Two wheel drives and two brush drives in a robot vacuum start with the same small pinion, so we need 200,000 a year. It sits on a knurled 2 mm motor shaft.

Heights count from the motor's face. In the wheel drive the shaft ends at 6.8 mm. The mating acetal wheel has module 0.5, 47 teeth, profile shift −0.3, and lies 14.5 mm away at 4.6 to 7.6 mm. In the brush drive the shaft ends at 6.2 mm; the wheel has 38 teeth, the same module and shift, 12.25 mm away at 4.2 to 6.7 mm. There a fixed pin ends 1.2 mm beyond the shaft's tip. The housing wall takes the first 2 mm above the face in the wheel drive, and the first 1.8 mm in the brush drive.

The worst torque is 13 mN m, in the wheel drive at about 4,300 rpm; the brush motor turns at 6,800 rpm. The drives are greased and closed. It is fitted by hand press, without a depth gauge.

Both centre distances give the same tooth count: 2 × 14.5/0.5 − 47 = 11, and 2 × 12.25/0.5 − 38 = 11. A shift of +0.3 balances the wheels' −0.3 and removes most of the undercut that eleven teeth would have.

PA6 runs well against acetal. At 13 mN m the tooth carries 13/2.75 = 4.7 N; over the wheel's 3 mm face that is about 10 MPa with a form factor of 0.3.

The bore is 1.95 mm, a press fit on the knurl, with a 0.3 mm lead-in. It is blind, 4.2 mm deep, so the shaft's end sets the height and the press needs no gauge. The closed end is 0.8 mm thick and stays 0.4 mm off the fixed pin. The whole pinion is 5 mm long and covers both wheels.

It is injection moulded, with a pin gate in the middle of the closed end, clear of the teeth. The gate's stub points at the fixed pin, so it may stand at most 0.2 mm proud, which leaves 0.2 mm of the gap.

The model, in build123d:

```python
"""Motor pinion."""

from math import acos, cos, degrees, pi, radians, sin, tan
from build123d import *

DRAFT = 0.6
LEAD = 0.3  # lead-in chamfer of bores and shafts
BACKLASH = 0.06
PIN_D = 2
PIN_SEAT = 1.95
SHAFT_END = 6.8  # above the motor's face; the pinion's blind bore stops on it
PINION = (0.5, 11, 0.3)
LOW_PLANE = (2.6, 7.6)
FACE_370 = (6.4, 17, 3, 2)


def discs(d, *places):
    with BuildSketch() as sketch:
        with Locations(*(tuple(p) for p in places or [(0, 0)])):
            Circle(d / 2)
    return sketch.sketch


def polygon(points, r=0):
    area = sum(a[0] * b[1] - b[0] * a[1] for a, b in zip(points, [*points[1:], points[0]]))
    with BuildSketch() as sketch:
        Polygon(*(points if area > 0 else points[::-1]), align=None)
        if r:
            fillet(sketch.vertices(), r)
    return sketch.sketch


def teeth(gear, driven=False):
    """20 degree involute teeth. A pinion has a tooth toward +x, a driven wheel a gap toward -x."""
    module, count, shift = gear
    pitch, involute = module * count / 2, lambda a: tan(a) - a
    base, tip, root = pitch * cos(radians(20)), pitch + module * (1 + shift), pitch - module * (1.25 - shift)
    thick = module * (pi / 2 + 2 * shift * tan(radians(20))) - BACKLASH
    half = lambda r: degrees(thick / 2 / pitch + involute(radians(20)) - involute(acos(min(base / r, 1))))
    flank, edges = (root, (max(root, base) + tip) / 2, tip), []
    for k in range(count):
        mid = 360 * k / count + (180 + 180 / count) * driven
        rise, fall = ([polar(r, mid + way * half(r)) for r in flank] for way in (-1, 1))
        following = polar(root, mid + 360 / count - half(root))
        edges += [Edge.make_three_point_arc(*rise), Edge.make_line(rise[2], fall[2]), Edge.make_three_point_arc(*fall[::-1]), Edge.make_line(fall[0], following)]
    return Face(Wire(edges))


def polar(r, angle, about=(0, 0)):
    return about[0] + r * cos(radians(angle)), about[1] + r * sin(radians(angle))


RADIAL = Plane.XZ


def drafted(sketch, z0, z1, angle=DRAFT, on=Plane.XY):
    """The sketch at height z0, extruded to z1 and narrowing by the draft angle on its way."""
    solids = []
    for face in [f for s in (sketch if isinstance(sketch, list) else [sketch]) for f in s.faces()]:
        solid = Solid.extrude(Pos(0, 0, z0) * face, (0, 0, z1 - z0))
        if angle:
            walls = [f for f in solid.faces() if abs(f.normal_at().Z) < 0.5]
            solid = solid.draft(walls, Plane((0, 0, z0), z_dir=(0, 0, z1 - z0)), angle)
        solids.append(on.location * solid)
    return solids


def boss(sketch, z0, z1, angle=DRAFT, on=Plane.XY):
    add(drafted(sketch, z0, z1, angle, on))


def pocket(sketch, z0, z1, angle=DRAFT, on=Plane.XY):
    add(drafted(sketch, z0, z1, angle, on), mode=Mode.SUBTRACT)


def pad(sketch, z0, z1, on=Plane.XY):
    boss(sketch, z0, z1, 0, on)


def pierce(sketch, z0, z1, on=Plane.XY):
    pocket(sketch, z0, z1, 0, on)


def turned(points):
    """A solid of revolution from its (r, z) section."""
    return Solid.revolve((RADIAL * polygon(points)).face(), 360, Axis.Z)


def lead_in(d, z, way, *places):
    """Chamfers the mouths of bores that start at z and run that way."""
    cone = turned([(0, z), (d / 2 + LEAD, z), (d / 2 - LEAD, z + 2 * way * LEAD), (0, z + 2 * way * LEAD)])
    add([Pos(*p) * cone for p in places or [(0, 0)]], mode=Mode.SUBTRACT)


shaft = FACE_370[3]

bore = shaft - PIN_D + PIN_SEAT
with BuildPart() as pinion:
    pad(teeth(PINION), *LOW_PLANE)
    pierce(discs(bore), LOW_PLANE[0], SHAFT_END)
    lead_in(bore, LOW_PLANE[0], 1)

result = pinion.part
```
